This part throws a packed parachute out of a drone's belly. It is sprung, lies between the bay's roof and the soft bag, and is held back by the closed hatch, often for months. Dimensions are in mm from its pivot axis, which lies at the rear of the roof.

- Two 3 mm pins on the pivot axis stick inward 8 from walls that stand 45.5 either side of the centreline. They are pushed in from outside the walls once this part is in place.
- Two coil springs, 18 outside with 1.1 wire, press down 106 ahead of the axis and 25 either side of centre, with 19 N each.
- It swings 22 degrees. Fixed stops lie above it from 6 behind the axis, near both walls.
- A 3 mm cord with an 8 mm splice rises on the centreline, about 111 ahead of the axis.
- The bag must not snag.
- -20 to +40 °C; 150 a year.

A broad flap presses a soft bag evenly, where a narrow lever would sink in. This one is 90 mm wide, 3 mm thick and reaches 119 mm ahead of its pivot, with rounded corners. Printed PA12 makes the flap, hinge and spring seats one piece.

The load stays on in storage, so the stress must be low. With the bag pressing back evenly, the bending mid-flap is about 0.75 N m. Over 90 × 3² / 6 = 135 mm³ that is 6 MPa.

An 8 mm knuckle runs the full width. It has a blind 3.3 mm bore, 9 mm deep, at each end for the pins. A tail of 13 mm behind it meets the stops at the end of the swing.

Tapered spigots, 5 mm high, keep the springs in place; at the root they are 0.6 mm smaller than the spring's bore. A notch 12 mm wide and 14 mm deep in the front edge lets cord and splice through.

With only its four outer corners rounded, the flap could snag the bag: the edges that press on it and the two corners at the notch's mouth would be square. So the mouth's corners are rounded by 3 mm, and the plate's edges, above and below and round the notch, by 1 mm. The knuckle's ends stay square, as they face the walls 0.5 mm away.

CAD program (build123d, mm):

```python
"""Ejector."""

from build123d import *

EJECTOR = (90, 119, 3)
EJECTOR_TAIL = 13
EJECTOR_KNUCKLE = 8
EJECTOR_PIN = (3, 16)
SPRING_AT = (25, -106)
SPRING_D = 18
SPRING_WIRE = 1.1
SPRING_SPIGOT = 5
CORD_WAY = 8
MOUTH_ROUNDING, EDGE_ROUNDING = 3, 1  # so that the bag can't snag


def frame_of(hatch):
    return Pos(hatch[0], hatch[1]) * Rot(0, 0, hatch[4])


def outline(hatch, grow=0, radius=0):
    """A rectangle in plan, grown all round; hatch holds its centre x and y, width, length and turn."""
    face = Face.make_rect(hatch[2] + 2 * grow, hatch[3] + 2 * grow)
    return frame_of(hatch) * (face.fillet_2d(radius, face.vertices()) if radius else face)


def edges_of(x0, x1, y0, y1):
    return (x0 + x1) / 2, (y0 + y1) / 2, x1 - x0, y1 - y0, 0


def rod_x(d, x0, x1, y=0, z=0):
    return Solid.make_cylinder(d / 2, x1 - x0, Plane((x0, y, z), z_dir=(1, 0, 0)))


def spring_spigot(place):
    return Solid.make_cone(SPRING_D / 2 - SPRING_WIRE - 0.3, SPRING_D / 2 - SPRING_WIRE - 1.3, SPRING_SPIGOT, Plane(place))


def spring_seats():
    return [Pos(k * SPRING_AT[0], SPRING_AT[1], EJECTOR[2] / 2) for k in (1, -1)]


(w, l, t), (pin, pin_l) = EJECTOR, EJECTOR_PIN
with BuildPart() as flap:
    with BuildSketch() as plan:
        add(outline(edges_of(-w / 2, w / 2, -l, EJECTOR_TAIL), radius=4))
        with Locations((0, -l)):  # for the cord and its splice
            SlotCenterToCenter(2 * CORD_WAY, CORD_WAY + 4, rotation=90, mode=Mode.SUBTRACT)
        fillet([v for v in plan.vertices() if v.Y < 1 - l and abs(v.X) < CORD_WAY], MOUTH_ROUNDING)
    extrude(amount=t / 2, both=True)
    rims = flap.edges().group_by(Axis.Z)
    fillet(rims[0] + rims[-1], EDGE_ROUNDING)  # before the knuckle crosses them
    add([rod_x(EJECTOR_KNUCKLE, -w / 2, w / 2), *map(spring_spigot, spring_seats())])
    add([rod_x(pin + 0.3, *sorted((k * w / 2, k * (w - pin_l - 2) / 2))) for k in (-1, 1)], mode=Mode.SUBTRACT)

result = flap.part
```
